A hollow robot motor has a cable tube through its middle, and the tube's end needs support. Measure z outward from the motor's end cap, on its axis.

An encoder sits on the cap: 42 mm across, 12 mm high, with 3 mm thick ears and M3 screws at y = ±27 mm. Its 27 mm hub reaches z = 18 and spins at up to 4,930 rpm. The tube, 15 mm across, ends at z = 23 and turns slowly with the arm, by up to 155° each way.

A bundle of cables up to 13 mm thick leaves the tube and twists by up to 155° each way. It must be held just past the tube, with a 3.6 mm cable tie. The motor's plug, 7 x 12 mm, also needs a seat at x = 25.5 mm, with its 9 x 15 mm collar resting at z = 24. Stay within the cap's 75 mm diameter. We need 40 a year.

One piece has to bridge a spinning hub, centre a tube, grip cables and hold a plug. Printing it in PA12 needs no mould and gives all of that in one shape.

Two legs, 10.5 mm thick, stand on the encoder's ears and share its screws. The heads sink deep into the legs, so only 3 mm of nylon lies under them and short screws do. The legs clear the encoder's body by 0.75 mm.

The canopy runs from z = 19 to 24, 1 mm above the hub. Its 15.6 mm bore lets the tube's end turn, then narrows to 13 mm for the cables. A printed hole can come out 0.3 mm small: a 15.3 mm bore would then leave the 15 mm tube no play, and bind it, but this one leaves at least 0.3 mm.

Beyond it, half a neck rises 5 mm, on one side only, and the tie pulls the bundle straight against it. Two halves couldn't close: a 12 mm bundle needs each to lean in by 0.5 mm, but they would be short, stiff arcs. The one half is 3 mm thick, out to 19 mm diameter. The tube's bore undercuts it, but leaves 1.8 mm of nylon at the root, where a 1.5 mm wall would keep only 0.7 mm. A lip at its top, 1 mm high and 1 mm proud, keeps the tie on, with 4 mm of room under it. The tie's head goes on the open side, clear of the lip.

The plug's window is 7.4 x 12.4 mm, since one of the plug's own 7 x 12 mm, printed 0.3 mm small, would jam it. It has 3.3 mm of nylon on its outer sides, and still seats the collar.

CAD program (build123d, mm):

```python
"""Harness guide."""

from functools import cache
from build123d import *

CLEAR = {3: 3.4, 4: 4.5, 5: 5.5, 6: 6.6, 8: 9.0, 10: 11.0}  # ISO 273 medium
CAP_HEAD = {3: 5.5, 4: 7.0, 5: 8.5, 6: 10.0, 8: 13.0, 10: 16.0}  # ISO 4762
CAP_THICK = 9.0
ENCODER_SCREWS = 54.0
LEAD_R = 25.5
TUBE_D = 15.0
TUBE_TAIL = 32.0
TUBE_PLAY = 0.6  # a printed hole can come out 0.3 small
TUBE_GAP = 0.3  # beyond the tube's end
HARNESS_BORE = 13.0
CANOPY_Z = (19.0, 24.0)
NECK_D = 19.0
NECK_TOP = 29.0
NECK_LIP = 1.0  # so high and so proud; it keeps the tie on
LEG_D = 10.5
STATOR_PLUG = (7.0, 12.0)
PLUG_PLAY = 0.4
LEAD_IN = 0.5
STANDING, HANGING = (Align.CENTER, Align.CENTER, Align.MIN), (Align.CENTER, Align.CENTER, Align.MAX)
CUT = Mode.SUBTRACT


def pair(pitch, z=0.0, along_y=False):
    return [(0, side * pitch / 2, z) if along_y else (side * pitch / 2, 0, z) for side in (-1, 1)]


def block(x0, x1, y0, y1, z0, z1, mode=Mode.ADD):
    with Locations((x0, y0, z0)):
        Box(x1 - x0, y1 - y0, z1 - z0, align=Align.MIN, mode=mode)


def disc(d, z0, z1, x=0.0, y=0.0, mode=Mode.ADD):
    with Locations((x, y, min(z0, z1))):
        Cylinder(d / 2, abs(z1 - z0), align=STANDING, mode=mode)


def studs(d, length, spots):
    with Locations(*spots):
        Cylinder(d / 2, length, align=STANDING)


def drilled(d, depth, spots):
    """Holes that go in against the z axis of each spot."""
    with Locations(*spots):
        Cylinder(d / 2, depth, align=HANGING, mode=CUT)


def lead_in(part, *rims, size=LEAD_IN):
    """Chamfers the round edges of those (diameter, z)."""
    rounds = part.edges().filter_by(GeomType.CIRCLE)
    chamfer([e for e in rounds if any(abs(e.radius - d / 2) < 0.1 and abs(e.arc_center.Z - z) < 0.01 for d, z in rims)], size)


def slots(length, width, points, plane=Plane.XY, angle=0.0):
    """Round-ended shapes, with length between the centres of their ends."""
    with BuildSketch(plane) as sketch:
        with Locations(*[p[:2] for p in points]):
            SlotCenterToCenter(length, width, rotation=angle)
    return sketch.sketch


def rounded(width, height, corner, plane=Plane.XY, at=(0, 0)):
    with BuildSketch(plane) as sketch:
        with Locations(at):
            RectangleRounded(width, height, corner)
    return sketch.sketch


@cache
def make_harness_guide():
    """Stands on the encoder's ears and covers its hub. It bears the cable tube's free end and the stator's plug; a tie pulls the harness against its half neck."""
    (low, high), reach = CANOPY_Z, LEAD_R + STATOR_PLUG[0]
    canopy, legs = Plane.XY.offset(low), pair(ENCODER_SCREWS, high, True)
    with BuildPart() as guide:
        disc(2 * TUBE_D, low, high)
        extrude(slots(ENCODER_SCREWS, LEG_D, [(0, 0)], canopy, 90), high - low)
        extrude(rounded(reach, STATOR_PLUG[1] + 7, 3, canopy, (reach / 2, 0)), high - low)
        studs(LEG_D, low - ENCODER_EAR, pair(ENCODER_SCREWS, ENCODER_EAR, True))
        disc(NECK_D, high, NECK_TOP)
        disc(NECK_D + 2 * NECK_LIP, NECK_TOP - NECK_LIP, NECK_TOP)
        disc(HARNESS_BORE, low, NECK_TOP, mode=CUT)
        disc(TUBE_D + TUBE_PLAY, low, TUBE_TAIL - CAP_THICK + TUBE_GAP, mode=CUT)
        lead_in(guide, (TUBE_D + TUBE_PLAY, low), (HARNESS_BORE, NECK_TOP))
        block(-NECK_D, NECK_D, -NECK_D, 2, high, NECK_TOP, CUT)  # leaves one half
        extrude(rounded(*[side + PLUG_PLAY for side in STATOR_PLUG], 0.5, canopy, (LEAD_R, 0)), high - low, mode=CUT)
        drilled(CLEAR[3], high, legs)
        drilled(CAP_HEAD[3] + 1, high - 2 * ENCODER_EAR, legs)
    return guide.part


ENCODER_EAR = 3.0

result = make_harness_guide()
```
